A cleaning robot's dust bin sits in a well in its deck. This part covers the well; the owner opens it with a fingertip at the rear edge. 200,000 a year.

Datum: the body's vertical axis at the deck's top face; x across, y rearward, z up, in mm.
- Recess: 2.2 deep, sides on radius 134.6, front edge y −46.6, rear edge y 94.6. Front corners are cut back 15 in 100 from x ±60 and rounded 26.6; rear corners are rounded 42.6. A turret surround of radius 51.4 about (0, −61) stays clear.
- Finger groove: behind the recess's rear edge the deck slopes down from y 103.6 to the recess floor at y 96.5. Within x ±25 a scoop, y 87 to 96.4, takes the floor 1.7 deeper under the lid's edge.
- Hinge: axis y −52.5, z −5, under the deck; bearings 4.6 wide at x ±60.8 to ±68.8. The recess floor is open at x ±51.1 to ±69.2, y −46.6 to −27.
- Opens 95°, against fixed faces that look down 0.6 below the axis, 6.3 to 12.5 behind it.
- Held shut by 4 x 2 magnets at (±33, 86), their tops at z −4, in wells 7.6 across in the recess floor.
- Keeps the bin down; its top is at z −2.9. From y 12 to 30 the bin spans x ±86 and its top is flat beyond x ±26; the recess floor is open 0.8 wider all round it.

The cover must lie flush yet swing about an axis hidden under the deck. The deck's edge is √(5.9² + 5.0²) = 7.7 mm from that axis, so two swan necks curl round it with an inner radius of 8 mm. They are 9 mm wide and 4.3 mm thick, and carry 4.4 mm pins that turn in the 4.6 mm bearings. A 4 mm peg on each neck meets the fixed face at 95°.

I mould it in PC-ABS with a 2 mm plate; each neck with its pin needs a slide. Below a thin rim, the edge is bevelled at 35°, which clears the deck as the lid opens and lets a fingertip under it.

Four feet, 0.2 mm high, set the plate flush in the recess. Two round posts hold the lid's own magnets 0.4 mm above the fixed ones, so the feet take the contact and not the magnets. Two short ribs end 0.2 mm over the bin and stop it rising.

CAD program (build123d, mm):

```python
"""Lid. Heights are from the floor that the robot stands on: the deck's top face, z = 0 in the brief, is at z = 79.5 here."""

import math
from build123d import *

DRAFT = 0.6
WALL = 2.0
DECK = 79.5
DECK_UNDER = DECK - WALL
LID_R, LID_FRONT, LID_REAR, LID_NOTCH_R, RECESS_Z = 134, -46, 94, 52, 77.3
LID_MAGNET = (33, 86)
HINGE_Y = -52.5
HINGE_Z = 74.5
HINGE_X = 51.5
HINGE_W = 9
HINGE_SEAT = 2.3
NECK_R = (8, 12.3)
STOP_PEG = (10.15, 250, 4)
GUSSET_Y = -28
LIDAR = (0, -61)
BIN_TOP = 75
ADD, CUT, KEEP = Mode.ADD, Mode.SUBTRACT, Mode.INTERSECT


def polar(radius, angle, about=(0, 0)):
    return (about[0] + radius * math.cos(math.radians(angle)), about[1] + radius * math.sin(math.radians(angle)))


def both(*points):
    """Each point and its twin on the robot's other side."""
    return [(side * p[0], *p[1:]) for p in points for side in (1, -1)]


def disc(d, at=(0, 0)):
    return Face(Wire.make_circle(d / 2, Plane(origin=(*at, 0))))


def shape(*corners, r=0):
    """A closed outline. A corner is (x, y) or (x, y, radius); ("arc", x, y) between two corners bends that side through the point."""
    edges, ends, n = [], [], len(corners)
    for k, c in enumerate(corners):
        before, after = corners[k - 1], corners[(k + 1) % n]
        if c[0] == "arc":
            ends.append(None)
            continue
        p, radius = Vector(c[:2]), c[2] if len(c) > 2 else r
        if radius and "arc" not in (before[0], after[0]):
            u, v = (Vector(before[:2]) - p).normalized(), (Vector(after[:2]) - p).normalized()
            half = math.acos(u.dot(v)) / 2
            ends.append((p + u * (radius / math.tan(half)), p + (u + v).normalized() * (radius / math.sin(half) - radius), p + v * (radius / math.tan(half))))
        else:
            ends.append((p, None, p))
    for k, end in enumerate(ends):
        if end is None:
            continue
        if end[1] is not None:
            edges.append(Edge.make_three_point_arc(*end))
        after = ends[(k + 1) % n]
        if after is None:
            edges.append(Edge.make_three_point_arc(end[2], corners[(k + 1) % n][1:], ends[(k + 2) % n][0]))
        elif (after[0] - end[2]).length > 1e-6:
            edges.append(Edge.make_line(end[2], after[0]))
    face = Face(Wire(edges))
    return face if face.normal_at().Z > 0 else -face


def rect(x0, x1, y0, y1, r=0):
    return shape((x0, y0), (x1, y0), (x1, y1), (x0, y1), r=r)


def prism(sketch, start, end, taper=DRAFT, on=Plane.XY):
    """The sketch, true at height start, run to height end and narrowing by the taper."""
    face = Pos(0, 0, start) * sketch
    solid = Solid.extrude(face, (0, 0, end - start))
    if taper:
        sides = [f for f in solid.faces() if abs(f.normal_at().Z) < 0.01]
        solid = solid.draft(sides, Plane(origin=(0, 0, start), z_dir=(0, 0, math.copysign(1, end - start))), taper)
    return on * solid


def pad(sketch, start, end, taper=DRAFT, on=Plane.XY, mode=ADD):
    """Extrudes a sketch, or a list of them, with draft."""
    add([prism(s, start, end, taper, on) for s in (sketch if isinstance(sketch, list) else [sketch])], mode=mode)


def pocket(sketch, start, end, taper=DRAFT, on=Plane.XY):
    pad(sketch, start, end, taper, on, CUT)


def posts(places, d, start, end, taper=DRAFT, on=Plane.XY):
    pad([disc(d, at) for at in places], start, end, taper, on)


def holes(places, d, start, end, taper=0, on=Plane.XY):
    pocket([disc(d, at) for at in places], start, end, taper, on)


CLAMP_X = HINGE_X + HINGE_W + 0.3


def sides(sketch):
    """The sketch and its twin on the robot's other side."""
    twin = sketch.mirror(Plane.YZ)
    return [sketch, twin if twin.normal_at().Z > 0 else -twin]


def lid_outline(grow=0):
    with BuildSketch() as outline:
        Circle(LID_R + grow)
        Polygon((-160, LID_FRONT + 15 - grow), (-60, LID_FRONT - grow), (60, LID_FRONT - grow), (160, LID_FRONT + 15 - grow), (160, LID_REAR + grow), (-160, LID_REAR + grow), align=None, mode=KEEP)
        fillet([v for v in outline.vertices() if v.Y > 80], 42 + grow)
        fillet([v for v in outline.vertices() if v.Y < 0 and abs(v.X) > 100], 26 + grow)
        with Locations(LIDAR):
            Circle(LID_NOTCH_R - grow, mode=CUT)
    return outline.face()


MAGNET_Z = DECK_UNDER - 2  # the face of the shell's magnets; the lid's stand 0.4 over them


def hinge_neck():
    """The lid's swan neck with its gusset, in (y, z)."""
    pin, (inner, outer), half = (HINGE_Y, HINGE_Z), NECK_R, HINGE_SEAT + 0.05
    foot, end = HINGE_Z - math.sqrt(inner**2 - half**2), STOP_PEG[1] - 14
    return shape((HINGE_Y + inner + 0.1, DECK_UNDER + 0.5), (GUSSET_Y, DECK_UNDER + 0.5), (GUSSET_Y, DECK_UNDER - 0.5), polar(outer, 0, pin), ("arc", *polar(outer, 300, pin)), polar(outer, end, pin),
                 polar(inner - 0.2, end, pin), (HINGE_Y - half, foot + 2), (HINGE_Y - half, HINGE_Z), ("arc", HINGE_Y, HINGE_Z + half), (HINGE_Y + half, HINGE_Z), (HINGE_Y + half, foot),
                 ("arc", *polar(inner, 325, pin)), polar(inner, 0, pin))


LID_RIM_Z = DECK - 0.6
LID_WALL = 1.6

with BuildPart() as lid:
    pad(lid_outline(), LID_RIM_Z, DECK, 0)
    chamfer(lid.faces().sort_by(Axis.Z)[-1].edges(), 0.2)
    pad(lid_outline(), LID_RIM_Z, DECK_UNDER, 35)  # the bevel clears the deck as it opens, and a fingertip gets under it
    posts(both((100, -20), (100, 60)), 3, DECK_UNDER, RECESS_Z, 0)
    pad(sides(rect(40, 56, 26, 28)), DECK_UNDER, BIN_TOP + LID_WALL + 0.2, 0)  # these keep the bin down
    posts(both(LID_MAGNET), 6.8, DECK_UNDER, MAGNET_Z + 0.4, 0)
    holes(both(LID_MAGNET), 4.2, MAGNET_Z + 0.4, MAGNET_Z + 2.4)
    for side in (1, -1):
        x0, x1 = sorted((side * HINGE_X, side * (HINGE_X + HINGE_W)))
        add(prism(hinge_neck(), side * HINGE_X, side * (HINGE_X + HINGE_W), on=Plane.YZ) & prism(rect(x0, x1, HINGE_Y - 12, GUSSET_Y + 2), DECK_UNDER + 0.5, 60))
        pad([disc(2 * HINGE_SEAT - 0.2, (HINGE_Y, HINGE_Z)), disc(STOP_PEG[2], polar(*STOP_PEG[:2], (HINGE_Y, HINGE_Z)))], side * (HINGE_X + HINGE_W - 1), side * (CLAMP_X + 3.6), 0, Plane.YZ)
        holes([(HINGE_Y, HINGE_Z - NECK_R[0] - 0.4)], 2.4, side * (HINGE_X + HINGE_W), side * (HINGE_X + 1.5), DRAFT, Plane.YZ)

result = lid.part
```
